A ceiling track for patient hoists turns its corners on this rail.
- It turns 90°. Each end lies 825 mm from where the straight centre lines cross.
- The rails it meets are 66 wide and 80 high. From their underside: slot 20 wide; treads at 10, from 16.5 to 24.7 each side of the middle; hold-down faces at 45; guide faces 34.6 apart from 45 to 64; roof at 64; top channel 26 wide, from 67 to 76.8, under a 12 slot.
- Each end takes half of a straight 150 × 25.4 bar in the channel, two 5 × 30 pins at ±23 and 4.5 up, and an 8 mm terminal through the roof 105 in.
- Two wheels, 76 apart, press one tread with 1,940 N each. The opposite pair pushes up with 940 N each.
- It hangs at both ends and in mid-bend.
- 800 a year, indoors.

The ends must continue a precise hollow section, so the rail is extruded in 6063-T6 and then roll-bent. The centre-line radius is 700 mm, which stretches the outer side by 33 / 700 = 4.7%.

That leaves 125 mm of straight leg at each end. The joining bar reaches 75 mm in and has only 0.6 mm of play across the channel, so it would jam in a curve. The terminal at 105 mm also stays on the straight.

The wheels decide the walls. Each lip is 10 mm thick under its tread and thins to 3 at the slot, and the side beside it is 5.7 with a 3 mm fillet. The sides taper to 4.3 and hang from closed chambers. The chambers' 3.2 mm floors are the hold-down faces, and their inner walls are the guide faces.

The pin holes are 17 deep, so half a pin goes in with 2 mm to spare.

CAD program (CadQuery, mm):

```python
"""Corner rail."""

import cadquery as cq

RAIL_W, RAIL_H, RAIL_SLOT, RAIL_EDGE = 66, 80, 20, 2
RAIL_WALL, RAIL_LIP, ROOF_Z = 3, 10, 64  # wheel tunnel
SLOT_EDGE, TREAD_STEP, BROW_R, RAIL_FILLET = 3, (15.5, 16.5), 0.4, 1.5  # the lip's thickness at the slot; foot and brow of the step up to the tread, from the middle
SIDE_WALL, HAUNCH, LIP_ROOT, RIB_ROOT = (5.7, 4.3), 9, 3, 2.5  # the sides at the lip and above their taper; its height; the fillets at lip and rib
THIN_WALL, CHAMBER_WALL, CHAMBER_KNEE = 2.5, 2, 5  # the top and the channel's sides; the chambers' sides, and the height of their slant to the channel
RAIL_PIN, RAIL_PIN_AT = (5, 30), (23, 4.5)  # the pins that carry each lip across a joint, right under the tread
RIB_Z, RIB_T, GUIDE_GAP = 45, 3.2, 34.6  # the chambers' floors keep the load wheels down, and their inner sides lead the guide wheels
TOP_SLOT, TOP_LIP, CHANNEL_W = 12, 3.2, 26  # mounting channel
BEND_R, BEND_LEG = 700, 125
CORNER = BEND_R + BEND_LEG
FEED_AT = 105
FEED_D = 8

RAIL_PIN_DEPTH, TUNNEL = RAIL_PIN[1] / 2 + 2, [RAIL_W / 2 - wall for wall in SIDE_WALL]  # half the tunnel's width, at the lip and at the rib
RAIL_PINS = [(side * RAIL_PIN_AT[0], RAIL_PIN_AT[1]) for side in (-1, 1)]


def rail_section():
    """Each thick lip spreads a wheel's load along its side, which hangs from a closed chamber."""
    half, (low, inside), web = RAIL_W / 2, TUNNEL, ROOF_Z + RAIL_WALL
    guide, channel, (foot, brow) = GUIDE_GAP / 2, CHANNEL_W / 2, TREAD_STEP
    inner, outer, floor, top = guide + CHAMBER_WALL, half - CHAMBER_WALL, RIB_Z + RIB_T, RAIL_H - THIN_WALL

    chamber = [(inner, floor), (outer, floor), (outer, top), (channel + THIN_WALL, top),
               (channel + THIN_WALL, ROOF_Z + CHAMBER_KNEE), (inner, ROOF_Z), (inner, floor)]
    chambers = (
        cq.Sketch()
        .polygon(chamber)
        .polygon([(-x, y) for x, y in chamber])
        .vertices()
        .fillet(RAIL_FILLET)
        .reset()
    )

    # one side, from the tunnel's roof round the lip and up to the channel's floor
    side_points = [(guide, ROOF_Z), (guide, RIB_Z), (inside, RIB_Z), (inside, RAIL_LIP + HAUNCH), (low, RAIL_LIP),
                   (brow, RAIL_LIP), (foot, SLOT_EDGE), (RAIL_SLOT / 2, SLOT_EDGE), (RAIL_SLOT / 2, 0), (half, 0), (half, RAIL_H),
                   (TOP_SLOT / 2, RAIL_H), (TOP_SLOT / 2, RAIL_H - TOP_LIP), (channel, RAIL_H - TOP_LIP), (channel, web)]
    outline = side_points + [(-x, y) for x, y in reversed(side_points)]
    section = cq.Sketch().polygon(outline + outline[:1]).vertices(">X or <X").fillet(RAIL_EDGE).reset()
    for (x, y), radius in (((low, RAIL_LIP), LIP_ROOT), ((inside, RIB_Z), RIB_ROOT), ((foot, SLOT_EDGE), RAIL_FILLET), ((brow, RAIL_LIP), BROW_R)):
        for side in (-1, 1):
            section = section.vertices(cq.selectors.NearestToPointSelector((side * x, y, 0))).fillet(radius).reset()
    return section, chambers


CORNER_FEEDS = [(FEED_AT, 0), (CORNER, CORNER - FEED_AT)]


def corner_path():
    return (
        cq.Workplane("XY")
        .moveTo(0, 0)
        .lineTo(BEND_LEG, 0)
        .tangentArcPoint((CORNER, BEND_R), relative=False)
        .lineTo(CORNER, CORNER)
    )


section, chambers = rail_section()
rail = (
    cq.Workplane("YZ").placeSketch(section).sweep(corner_path())
    .cut(cq.Workplane("YZ").placeSketch(chambers).sweep(corner_path()))
)

feeds = (
    cq.Workplane("XY", origin=(0, 0, ROOF_Z + RAIL_WALL / 2))
    .pushPoints(CORNER_FEEDS)
    .circle(FEED_D / 2)
    .extrude(RAIL_WALL, both=True)
)
rail = rail.cut(feeds)

for end in (cq.Workplane("YZ"), cq.Workplane("XZ", origin=(CORNER, CORNER, 0))):
    rail = rail.cut(end.pushPoints(RAIL_PINS).circle(RAIL_PIN[0] / 2).extrude(RAIL_PIN_DEPTH))

result = rail
```
